A drone's plastic tank hangs from a round bar on each side. Design the bracket between them. Sizes are from the tank's middle, and up from the level of its ledge bosses.

- **Ledge:** two upright M5 bosses, 192 mm out and 46 mm fore and aft.
- **Side wall:** above the ledge the wall leans inward by 15 degrees. Two more M5 bosses stand square to it, about 163 mm out and 52 mm up, also 46 mm fore and aft.
- **Bar:** 20 mm thick, its axis 213 mm out. Your bracket hangs under it from two upright M5 bolts 28 mm fore and aft. Stay within 57 mm fore and aft. The tank's height will follow your bracket.

A hard landing with a full tank and the battery on it puts 283 N on each side. The ledge is thin-walled plastic and must not be bent. Splashes of fertiliser are normal. Please plan for 1,200 a year.

The bar is 21 mm further out than the ledge bosses, so the load also twists: 283 x 21 = 5.9 N m. A flat strap would pass that into the thin ledge. I bend the sheet up against the side wall and screw it there too, so that the twist becomes a push on the wall: the bar lifts the bracket's outer edge, which tips the upper leg inward.

The bracket is 3 mm 5052-H32, laser cut and bent once by 75 degrees, which matches the wall's lean. This alloy bends well. The inner bend radius is 4 mm.

It is 112 mm long, which leaves 10 mm from the outer screws to the ends. At the ledge screws, the section between the holes bears about 39 MPa, well under the sheet's yield near 190 MPa.

All six holes are 5.5 mm, so M5 screws can take up the scatter of a plastic tank. Corners are rounded to 6 mm, and the piece is anodised against fertiliser.

CAD program (CadQuery, mm):

```python
"""Tank hanger. Screwed to the tank's ledge and to its side, so that the side bar's offset presses on the wall and doesn't bend the ledge."""

import math
import cadquery as cq

CLEAR = {3: 3.4, 4: 4.5, 5: 5.5}  # clearance holes
SKID_X = 325
LEG_SPLAY, LEG_RAKE = 20, 7
BAR_AT = 330
BAR_X = SKID_X - math.sin(math.radians(LEG_SPLAY)) * math.cos(math.radians(LEG_RAKE)) * BAR_AT
HANGER_OUT, HANGER_L, HANGER_T, HANGER_BOLT_Y = 223, 112, 3, 28
HANGER_BEND_R, HANGER_CORNER, HANGER_EDGE = 4, 6, 9  # the last: from the upper holes to the edge
INSERT_HEAD = 1
TANK_SIDE, TANK_LEDGE = 172, 18
SIDE_LEAN, SIDE_SCREW_UP = 15, 36
LEDGE_SCREW_X, HANGER_SCREW_Y = 192, (-46, 46)
SIDES = (-1, 1)


def sin(angle):
    return math.sin(math.radians(angle))


def cos(angle):
    return math.cos(math.radians(angle))


def tan(angle):
    return math.tan(math.radians(angle))


HANGER_BEND = 90 - SIDE_LEAN
FACE_X = TANK_SIDE + INSERT_HEAD * cos(SIDE_LEAN)  # the upper leg lies on the inserts' heads
FACE_Z = TANK_LEDGE - INSERT_HEAD + INSERT_HEAD * sin(SIDE_LEAN)
HANGER_FACE = cq.Plane(  # z out of the tank's leaning side, x down it
    origin=(FACE_X, 0, FACE_Z),
    xDir=(sin(SIDE_LEAN), 0, -cos(SIDE_LEAN)),
    normal=(cos(SIDE_LEAN), 0, sin(SIDE_LEAN)),
)
HANGER_KNEE = FACE_X + FACE_Z * tan(SIDE_LEAN)  # where the legs' undersides would meet
HANGER_LEG = FACE_Z / cos(SIDE_LEAN) + SIDE_SCREW_UP + HANGER_EDGE
HANGER_HOLES = [(LEDGE_SCREW_X, y) for y in HANGER_SCREW_Y] + [(BAR_X, s * HANGER_BOLT_Y) for s in SIDES]

knee = cq.Vector(HANGER_KNEE, 0)
up, out = cq.Vector(-sin(SIDE_LEAN), cos(SIDE_LEAN)), cq.Vector(cos(SIDE_LEAN), sin(SIDE_LEAN))
crook = knee + cq.Vector(HANGER_T * tan(HANGER_BEND / 2), HANGER_T)
top = knee + up * HANGER_LEG

hanger = (
    cq.Workplane("XZ")
    .polyline([knee.toTuple()[:2], (HANGER_OUT, 0), (HANGER_OUT, HANGER_T),
               crook.toTuple()[:2], (top + out * HANGER_T).toTuple()[:2], top.toTuple()[:2]])
    .close()
    .extrude(HANGER_L / 2, both=True)
)
for corner, radius in ((crook, HANGER_BEND_R), (knee, HANGER_BEND_R + HANGER_T)):
    hanger = hanger.edges(cq.selectors.NearestToPointSelector((corner.x, 0, corner.y))).fillet(radius)
hanger = (
    hanger.edges()
    .filter(lambda e: e.geomType() == "LINE" and abs(e.Length() - HANGER_T) < 0.01)
    .fillet(HANGER_CORNER)
)

lower_holes = (
    cq.Workplane("XY")
    .pushPoints(HANGER_HOLES)
    .circle(CLEAR[5] / 2)
    .extrude(1.5 * HANGER_T, both=True)
)
upper_holes = (
    cq.Workplane(HANGER_FACE)
    .pushPoints([(-SIDE_SCREW_UP, y) for y in HANGER_SCREW_Y])
    .circle(CLEAR[5] / 2)
    .extrude(1.5 * HANGER_T, both=True)
)

result = hanger.cut(lower_holes).cut(upper_holes)
```
